We need the upper housing of a sub-micro servo, which also mounts it. Datum: middle of the servo's base, z up, x away from the output, in mm.

- Lower case: meets at z 10, 16 × 8.2, with lips 0.8 high on 3.4 radii about x ±3.9. A sealant groove in its seam face, 0.3 wide, runs 0.2 inside the edge and widens to a 1.6 eye round each case screw.
- Mount: M1.6 screws at 19.5 centres, face at z 10.
- Output gear, x −3.9: 6.3 across up to z 15.45; 3.2 journal above. Its lug, radii 2.15 to 2.7, 30° wide, top at z 15.95, must stop at ±70° from −x. Stall: 40 N mm, 23 N on the journal.
- O-ring 3 × 0.7 on the journal; the arm's nose passes at z 17.3.
- Gear pin, x 0.02: 0.8, top at z 16.3. Wheels on both axes: 6.5 across to z 13.05; pinion: 2.3 to z 15.45.
- Motor pinion, x 3.94: 1.9 across, to z 11.2.
- M1 thread-forming screws: heads above, 1.7 across, seated at z 16 at x −6.9, y ±3; tips at z 12.6 at x 6.9, y ±3.

IP67; 50,000 a year.

One moulding has to hold the output bearing, the pin's top end and the mount in line. PBT-GF30 keeps those distances in damp air.

The deck follows the gears: 14.2 mm high over the wheels, 17 over output and pinion. The journal runs in a full ring of 3.26 mm bore and 0.8 mm length; 23 N on the 0.68 mm past its lead-in is about 11 MPa. Above it a gland, 4.2 mm across and 0.85 deep, squeezes the O-ring's stretched cord by 27%. A boss 0.2 mm high gives the gland its depth and leaves 0.3 mm of plastic over the stop groove.

That groove spans 170°, so the 30° lug turns 70° each way. The pin's seat is 0.81 mm, close enough to dowel the case.

The tabs are 0.8 mm thick and as wide as the body, with 1.8 mm holes. The flat seam face closes the lower case's sealant groove, which shuts the seam and rings each screw. Water may creep past a screw's head, but no screw hole opens into the gear room. Screw pilots are blind. Bearing and pin bores need tuned core pins.

CAD program (CadQuery, mm):

```python
"""Top case."""

import math
import cadquery as cq

CASE_L, CASE_W, CORNER_R = 16, 8.2, 0.4
HIGH_SEAM = 10
LOW_DECK = 14.2
HIGH_DECK = 17
WALL, FLOOR = 0.7, 0.8
ROOM_L, ROOM_W = CASE_L - 2 * WALL, CASE_W - 2 * WALL
DRAFT = 0.5
EDGE_R, EDGE_BREAK, END_CHAMFER = 0.15, 0.1, 0.6
TOWER_R, LOBE_R, LOBE_BLEND = 4.3, 2.45, 0.8
BOSS_D, BOSS_H = 6.4, 0.2
BOSS_TOP = HIGH_DECK + BOSS_H
DIMPLE_X, DIMPLE_D, DIMPLE_DEPTH, DIMPLE_PIP = 5.1, 2, 0.3, 0.8
TAB_SPAN, TAB_SHOULDER, TAB_T = 23.4, 19.4, 0.8
MOUNT_PITCH, MOUNT_D = 19.5, 1.8  # for the M1.6 screws of the gearbox's servo mount
JOURNAL_FIT = 0.06
CLOSE_FIT = 0.01
END_PLAY = 0.1
LEAD_IN = 0.3
SCREW_X, SCREW_Y = 6.9, 3
SCREW_HEAD_D = 1.7
TOP_SEAT, BOTTOM_SEAT, RECESS_R = 16, 0.6, 0.95
SCREW_CLEAR_D = 1.1
SCREW_PILOT_D = 0.8
BOTTOM_SCREW_L = 12
TIP_ROOM = 0.55
CENTRES = 3.92  # 0.02 over nominal, for backlash
OUTPUT_X = -3.9
PIN_X = OUTPUT_X + CENTRES
GEAR_3 = (12.05, 13.05, 15.45)
JOURNAL_D = 3.2
PIN_D = 0.8
PIN_L = 8
PIN_Z = 8.3
OUTPUT_ROOM_R, PINION_ROOM_R = 3.35, 1.6
LOW_CEILING, HIGH_CEILING = LOW_DECK - FLOOR, GEAR_3[2] + END_PLAY
LUG_INNER_R, LUG_R, LUG_H, LUG_HALF = 2.15, 2.7, 0.5, 15
STOP_ANGLE = 70
GLAND_D = 4.2
GLAND_DEPTH = 0.85
LIP_H = 0.8


def polar(radius, degrees):
    return radius * math.cos(math.radians(degrees)), radius * math.sin(math.radians(degrees))


def screw_places(end):
    return [(end * SCREW_X, side * SCREW_Y) for side in (-1, 1)]


def at(x, z):
    return cq.Workplane("XY", origin=(x, 0, z))


def cone(bottom_r, top_r, height, x, y, z):
    return cq.Solid.makeCone(bottom_r, top_r, height, cq.Vector(x, y, z))


def sector(workplane, inner, outer, middle, half):
    """A piece of a ring about the origin of the workplane."""
    return (
        workplane.moveTo(*polar(outer, middle - half))
        .threePointArc(polar(outer, middle), polar(outer, middle + half))
        .lineTo(*polar(inner, middle + half))
        .threePointArc(polar(inner, middle), polar(inner, middle - half))
        .close()
    )


def case_outline():
    return cq.Sketch().rect(CASE_L, CASE_W).vertices().fillet(CORNER_R)


def recess_outline(end):
    """The two open corners in which the heads of the case screws lie."""
    return (
        cq.Sketch()
        .push([(x + end * RECESS_R, y + math.copysign(RECESS_R, y)) for x, y in screw_places(end)])
        .rect(4 * RECESS_R, 4 * RECESS_R)
        .reset()
        .vertices()
        .fillet(SCREW_HEAD_D / 2)
    )


def two_circles(output_r, pin_r):
    return (
        cq.Sketch()
        .push([(OUTPUT_X, 0)])
        .circle(output_r)
        .push([(PIN_X, 0)])
        .circle(pin_r)
        .clean()
        .reset()
    )


def tower_outline():
    """The raised deck over the output gear, with the lobe over the gear pin."""
    return two_circles(TOWER_R, LOBE_R).vertices(">Y or <Y").fillet(LOBE_BLEND)


case = at(0, HIGH_SEAM).placeSketch(case_outline()).extrude(HIGH_DECK - HIGH_SEAM, taper=DRAFT)

# Step down to the lower deck, with its side edges broken, its end chamfered and a blend at the tower's foot
tower = (
    at(0, LOW_DECK - EDGE_R)
    .placeSketch(tower_outline())
    .extrude(HIGH_DECK - LOW_DECK + EDGE_R, taper=DRAFT)
)
step = (
    cq.Workplane("YZ", origin=(OUTPUT_X, 0, LOW_DECK))
    .rect(2 * CASE_W, HIGH_DECK, centered=(True, False))
    .extrude(CASE_L)
    .pushPoints([(-CASE_W / 2, 0), (CASE_W / 2, 0)])
    .polygon(4, 2 * EDGE_R)
    .extrude(CASE_L)
    .cut(tower)
)
end_chamfer = (
    cq.Workplane("XZ")
    .center(CASE_L / 2, LOW_DECK)
    .polygon(4, 2 * END_CHAMFER)
    .extrude(CASE_W, both=True)
)
case = case.cut(step).cut(end_chamfer)
case = case.faces("|Z").faces(">Z[1]").edges("not %LINE").fillet(EDGE_R)
case = case.faces(">Z").edges().fillet(EDGE_R)

# Mounting tabs
tabs = (
    at(0, HIGH_SEAM)
    .moveTo(TAB_SHOULDER / 2, -CASE_W / 2)
    .threePointArc((TAB_SPAN / 2, 0), (TAB_SHOULDER / 2, CASE_W / 2))
    .lineTo(-TAB_SHOULDER / 2, CASE_W / 2)
    .threePointArc((-TAB_SPAN / 2, 0), (-TAB_SHOULDER / 2, -CASE_W / 2))
    .close()
    .extrude(TAB_T, taper=DRAFT)
)
mount_holes = (
    at(0, HIGH_SEAM)
    .pushPoints([(-MOUNT_PITCH / 2, 0), (MOUNT_PITCH / 2, 0)])
    .circle(MOUNT_D / 2)
    .extrude(TAB_T)
)
case = case.union(tabs).cut(mount_holes)

# Output boss, screw recesses, dimple
case = (
    case.union(cone(BOSS_D / 2, BOSS_D / 2 - BOSS_H / 2, BOSS_H, OUTPUT_X, 0, HIGH_DECK))
    .cut(at(0, TOP_SEAT).placeSketch(recess_outline(-1)).extrude(HIGH_DECK - TOP_SEAT))
    .cut(cone(DIMPLE_D / 2 - DIMPLE_DEPTH, DIMPLE_D / 2, DIMPLE_DEPTH, DIMPLE_X, 0, LOW_DECK - DIMPLE_DEPTH))
    .union(cone(DIMPLE_PIP / 2, DIMPLE_PIP / 4, DIMPLE_DEPTH / 2, DIMPLE_X, 0, LOW_DECK - DIMPLE_DEPTH))
)

# Rooms for the wheels, the output gear and the last pinion
wheel_room = at(0, HIGH_SEAM).slot2D(ROOM_L, ROOM_W).extrude(LOW_CEILING - HIGH_SEAM, taper=DRAFT)
gear_room = (
    at(0, HIGH_SEAM + LIP_H)
    .placeSketch(two_circles(OUTPUT_ROOM_R, PINION_ROOM_R))
    .extrude(HIGH_CEILING - HIGH_SEAM - LIP_H, taper=DRAFT)
)
case = case.cut(wheel_room).cut(gear_room)

# Output bearing, a full ring from the ceiling to the gland, and outside it the groove whose ends stop the lug
lug_groove = sector(
    at(OUTPUT_X, HIGH_CEILING), LUG_INNER_R - END_PLAY, LUG_R + END_PLAY, 180, STOP_ANGLE + LUG_HALF
).extrude(LUG_H)
case = (
    case.cut(at(OUTPUT_X, HIGH_CEILING).circle((JOURNAL_D + JOURNAL_FIT) / 2).extrude(HIGH_DECK))
    .cut(cone((JOURNAL_D + LEAD_IN) / 2, JOURNAL_D / 2, LEAD_IN / 2, OUTPUT_X, 0, HIGH_CEILING))
    .cut(lug_groove)
)

# Gland of the O-ring, with a lead-in
case = case.cut(at(OUTPUT_X, BOSS_TOP - GLAND_DEPTH).circle(GLAND_D / 2).extrude(GLAND_DEPTH)).cut(
    cone(GLAND_D / 2, GLAND_D / 2 + EDGE_BREAK, LEAD_IN / 2, OUTPUT_X, 0, BOSS_TOP - LEAD_IN / 2)
)

# Upper seat of the gear pin
case = case.cut(
    at(PIN_X, HIGH_CEILING)
    .circle((PIN_D + CLOSE_FIT) / 2)
    .extrude(PIN_Z + PIN_L + END_PLAY - HIGH_CEILING)
).cut(cone(PIN_D / 2 + LEAD_IN / 2, PIN_D / 2, LEAD_IN / 2, PIN_X, 0, HIGH_CEILING))

# Clearance holes of the top screws, pilots of the bottom screws
case = case.cut(
    at(0, HIGH_SEAM)
    .pushPoints(screw_places(-1))
    .circle(SCREW_CLEAR_D / 2)
    .extrude(TOP_SEAT - HIGH_SEAM)
).cut(
    at(0, HIGH_SEAM)
    .pushPoints(screw_places(1))
    .circle(SCREW_PILOT_D / 2)
    .extrude(BOTTOM_SEAT + BOTTOM_SCREW_L + TIP_ROOM - HIGH_SEAM)
)
for x, y in screw_places(1):
    case = case.cut(cone(SCREW_CLEAR_D / 2, SCREW_PILOT_D / 2, LEAD_IN, x, y, HIGH_SEAM))

result = case
```
